This part ties a trolley's bumper to its floor plate; two stand at the nose and two at the tail.

Distances run inward from the bumper's inner face, heights up from the floor plate's top.

- Floor plate: its edge is at 32 mm. Two M5 threads, 22 mm apart, are at 41 mm.
- Bumper: flat steel bar, with two countersunk M5 holes 22 mm apart at height 8 mm. Midway between them, at two of the four places, a 3.5 mm sensor lead comes through and must go on inward.
- The part passes a window in the plastic skirt, 44 mm wide and open up to 20 mm.
- Loads: 0.5 kN inward when the trolley pushes against a wall; 1 kN downward if someone steps on the bumper.
- Need: 1,200 a year, one shape for all places.

A foot on the bumper is the hard case. The bar's middle is 4 mm outside its inner face, so the lever to the floor plate's edge is 36 mm: 1,000 × 0.036 = 36 N·m. A solid block 40 mm wide and 15 mm high sees about 24 MPa there. It goes through the window with 2 mm on each side and 5 mm above.

The block is 50 mm long, so 18 mm of it lies on the floor plate. Two 5.5 mm holes match the plate's threads. They are 9 mm behind the edge, and each screw holds 36 / 0.009 / 2 = 2 kN.

The bumper's screws go into two blind M5 threads in the front face, 13 mm deep for aluminium. Between them a 6 mm hole runs the full length and hides the lead inside the block.

Flat bar of 6061-T6 has the section as bought. What is left is sawing, drilling and tapping in a jig.

CAD program (build123d, mm):

```python
"""End block. Drilled through for the bumper's sensor lead."""

import math
from build123d import *

SIDES = (-1, 1)
PITCH = {3: 0.5, 4: 0.7, 5: 0.8, 6: 1, 8: 1.25, 12: 1, 16: 2, 17: 1, 22: 1, 30: 1.5}
CORE = {3: 2.5, 4: 3.3, 5: 4.2, 6: 5, 8: 6.8, 16: 14}
CLEAR = {3: 3.4, 4: 4.5, 5: 5.5, 6: 6.6, 8: 9, 16: 17.5}
BLOCK_W = 40
BLOCK_H = 15
END_BLOCK_L = 50
BLOCK_HOLE = 11
BLOCK_FOOT = 9
BLOCK_SCREW_Z = 8
LEAD_HOLE = 6


def rod(d, z0, z1, at=((0, 0),), mode=Mode.ADD):
    """Round bosses along z in the piece that is being built."""
    with Locations(*[(x, y, (z0 + z1) / 2) for x, y in at]):
        Cylinder(d / 2, abs(z1 - z0), mode=mode)


def bore(d, z0, z1, at=((0, 0),)):
    rod(d, z0, z1, at, Mode.SUBTRACT)


def block(length, width, z0, z1, at=((0, 0),), mode=Mode.ADD):
    with Locations(*[(x, y, (z0 + z1) / 2) for x, y in at]):
        Box(length, width, abs(z1 - z0), mode=mode)


def facing(at, way, x_dir=None):
    """The place whose z points along way; its y stands upright where it can."""
    across = Vector(0, 0, 1).cross(Vector(way))
    return Plane(at, x_dir=x_dir or (across if across.length > 1e-6 else (1, 0, 0)), z_dir=way).location


def turned(profile):
    """The solid of a profile (radius, height) about z."""
    with BuildPart() as piece:
        with BuildSketch(Plane.XZ):
            Polygon(*profile, align=None)
        revolve(axis=Axis.Z)
    return piece.part


def tap_depths(d, depth):
    """Length of full thread, and depth of the core drill to its shoulder and to its point."""
    shoulder = depth + 3 * PITCH[d]
    return depth, shoulder, shoulder + CORE[d] / 2 * math.tan(math.radians(31))


def blind_taps(d, depth, places):
    """Tapped blind holes that go down from each place."""
    thread, shoulder, point = tap_depths(d, depth)
    hole = turned([(0, 0), (0, -point), (CORE[d] / 2, -shoulder), (CORE[d] / 2, -thread), (d / 2, -thread), (d / 2, 0)])
    with Locations(*places):
        add(hole, mode=Mode.SUBTRACT)


BLOCK_TAP = 13


def bumper_block(length):
    with BuildPart() as piece:
        block(length, BLOCK_W, 0, BLOCK_H, [(-length / 2, 0)])
        bore(CLEAR[5], 0, BLOCK_H, [(BLOCK_FOOT - length, s * BLOCK_HOLE) for s in SIDES])
        blind_taps(5, BLOCK_TAP, [facing((0, s * BLOCK_HOLE, BLOCK_SCREW_Z), (1, 0, 0)) for s in SIDES])
    return piece.part


with BuildPart() as piece:
    add(bumper_block(END_BLOCK_L))
    with Locations(facing((0, 0, BLOCK_SCREW_Z), (1, 0, 0))):
        Hole(LEAD_HOLE / 2)

result = piece.part
```
